A ducted fan's motor turns its fan through this part, at up to 62,000 rpm unloaded. Everything is measured from the rear face of the motor's end cap.

- End cap: aluminium, bore 2.97 mm, 0 to 5.5 mm, pressed on.
- Bearings with 3 mm bores: 5.8 to 8.8 mm and 48.5 to 51.5 mm; push fit.
- Retaining clip DIN 6799 size 2.3, 0.6 mm thick, rear face at 51.9 mm.
- Fan adapter: bore 3.01 mm, from 52.5 mm to a blind end at 60.4 mm. Two M2.5 set screws bear at 55 mm, 120° apart.
- The adapter must not creep forward under thrust.
- Loads: up to 0.2 N·m from end cap to adapter, and 9.5 N forward from the adapter.
- Outdoor use.
- 30,000 pieces a year.

Bearings and press fit both need a true, hard 3 mm surface, so this is 420 stainless, turned, hardened, straightened and ground centreless. It also resists damp.

It is 59.5 mm long, which stops 0.9 mm short of the adapter's blind end, so the adapter seats on the clip and not on the shaft. Both ends have 0.3 mm chamfers to start the fits.

The clip groove is 2.3 mm in diameter and 0.7 mm wide. It is the thinnest section that carries the torque: 16 × 200 / (π × 2.3³) = 84 MPa, low for hardened steel.

Two flats for the set screws are sunk 0.3 mm and are 3 mm long, instead of running out to the end. Each 2.5 mm screw therefore has a step 0.25 mm ahead of it, which stops the adapter if friction gives way. They are cut before hardening.

The model, in FreeCAD:

```python
"""Shaft."""

import FreeCAD as App
import Part
from FreeCAD import Vector

SHAFT_D, SHAFT_L, SHAFT_CHAMFER = 3, 59.5, 0.3
FLAT_DEPTH, FLAT_W, FLAT_ANGLES = 0.3, 3, (0, 120)  # sunk, so that their ends hold the set screws against the thrust
CLIP_GROOVE_D = 2.3
CLIP_GROOVE_W = 0.7
CLIP_T = 0.6
SHIM_T = 0.3
END_PLAY = 0.1
CAP_CONE_H = 6
CAP_RIM_H = 1
FLUX_L = 13
BASE_H = 5.5
TOWER_L = 25
SHROUD_L = 0.4
SET_SCREW_AT = 2.9
BELL_GAP = 1
FLUX_Z = CAP_CONE_H + CAP_RIM_H
MOUNT_Z = FLUX_Z + FLUX_L + BELL_GAP + BASE_H
TOWER_Z = MOUNT_Z + TOWER_L
CLIP_Z = TOWER_Z + SHIM_T + END_PLAY
ADAPTER_Z = CLIP_Z + CLIP_T - SHROUD_L
SET_SCREW_Z = ADAPTER_Z + SET_SCREW_AT

shaft = Part.makeCylinder(SHAFT_D / 2, SHAFT_L)
shaft = shaft.makeChamfer(SHAFT_CHAMFER, [e for e in shaft.Edges if isinstance(e.Curve, Part.Circle)])

clip_groove = Part.makeCylinder(SHAFT_D, CLIP_GROOVE_W, Vector(0, 0, CLIP_Z)).cut(
    Part.makeCylinder(CLIP_GROOVE_D / 2, CLIP_GROOVE_W, Vector(0, 0, CLIP_Z))
)
shaft = shaft.cut(clip_groove)

flat = Part.makeBox(
    2 * FLAT_DEPTH,
    SHAFT_D,
    FLAT_W,
    Vector(SHAFT_D / 2 - FLAT_DEPTH, -SHAFT_D / 2, SET_SCREW_Z - FLAT_W / 2),
)
for a in FLAT_ANGLES:
    shaft = shaft.cut(flat.rotated(Vector(0, 0, 0), Vector(0, 0, 1), a))

result = shaft.removeSplitter()
Part.show(result)
```
